A drone's tilting camera hangs between two side arms, one of them driven; this is the idle one, and 300 are wanted a year. Taking the tilt axis as datum, it holds a hollow plastic pivot whose stub is 10 mm across and 2.5 mm long, behind a 12 mm collar that bears on the arm's inner face. The airframe's flat side wall lies in the plane of that same face and has two M2 threads 29 mm behind the axis, 4 mm above and below it, for screws 5 mm long in holes that go through 3.4 mm of metal into the folded airbag's chamber. The camera weighs 28 g, and a hard landing may load it with 50 g in any direction.

Pivot and screws share one plane, so a flat plate does the job without a bend. Laser-cut 5052 sheet needs no tool and only tumbling afterwards.

The worst case is a sideways blow with the whole camera on this one arm: 0.028 × 50 × 9.81 = 14 N. Over 29 mm that is about 400 N·mm at the screw holes, where 10.2 mm of width remains. In 2 mm sheet this gives 60 MPa, well within the alloy. The thickness also leaves 3 mm of each screw in the wall's thread and lets the pivot's stub pass through by 0.5 mm.

The outline is a straight band 15 mm wide with rounded ends. The pivot's hole is 10.16 mm, for an easy fit, with 2.4 mm of metal round it. The screw holes are 2.4 mm.

CAD program (FreeCAD, mm):

```python
"""Pivot cheek."""

import math
import FreeCAD as App
import Part
from FreeCAD import Vector

DECK_Z = 106  # top of the skeleton's deck
CAMERA_Y, CAMERA_Z = 81, DECK_Z - 9  # tilt axis
CHEEK_SCREWS = [(52, CAMERA_Z - 4), (52, CAMERA_Z + 4)]
M2_CLEAR = 2.4
CHEEK_T = 2
PIVOT_D = 10

CHEEK_EYE, CHEEK_FOOT = 7.5, 3.5  # radii round the tilt axis and round the screws
CHEEK_HOLES = [(y - CAMERA_Y, z - CAMERA_Z) for y, z in CHEEK_SCREWS]

x, y = CHEEK_HOLES[1]
d = CHEEK_FOOT * math.sqrt(0.5)  # to the middle of a foot's corner arc
outline = [
    Part.Arc(Vector(0, -CHEEK_EYE, 0), Vector(CHEEK_EYE, 0, 0), Vector(0, CHEEK_EYE, 0)),
    Part.LineSegment(Vector(0, CHEEK_EYE, 0), Vector(x, y + CHEEK_FOOT, 0)),
    Part.Arc(Vector(x, y + CHEEK_FOOT, 0), Vector(x - d, y + d, 0), Vector(x - CHEEK_FOOT, y, 0)),
    Part.LineSegment(Vector(x - CHEEK_FOOT, y, 0), Vector(x - CHEEK_FOOT, -y, 0)),
    Part.Arc(Vector(x - CHEEK_FOOT, -y, 0), Vector(x - d, -y - d, 0), Vector(x, -y - CHEEK_FOOT, 0)),
    Part.LineSegment(Vector(x, -y - CHEEK_FOOT, 0), Vector(0, -CHEEK_EYE, 0)),
]
plate = Part.Face(Part.Wire([c.toShape() for c in outline])).extrude(Vector(0, 0, CHEEK_T))

for hx, hy in CHEEK_HOLES:
    plate = plate.cut(Part.makeCylinder(M2_CLEAR / 2, CHEEK_T + 2, Vector(hx, hy, -1)))
plate = plate.cut(Part.makeCylinder(PIVOT_D / 2 + 0.08, CHEEK_T + 2, Vector(0, 0, -1)))

result = plate
Part.show(result)
```
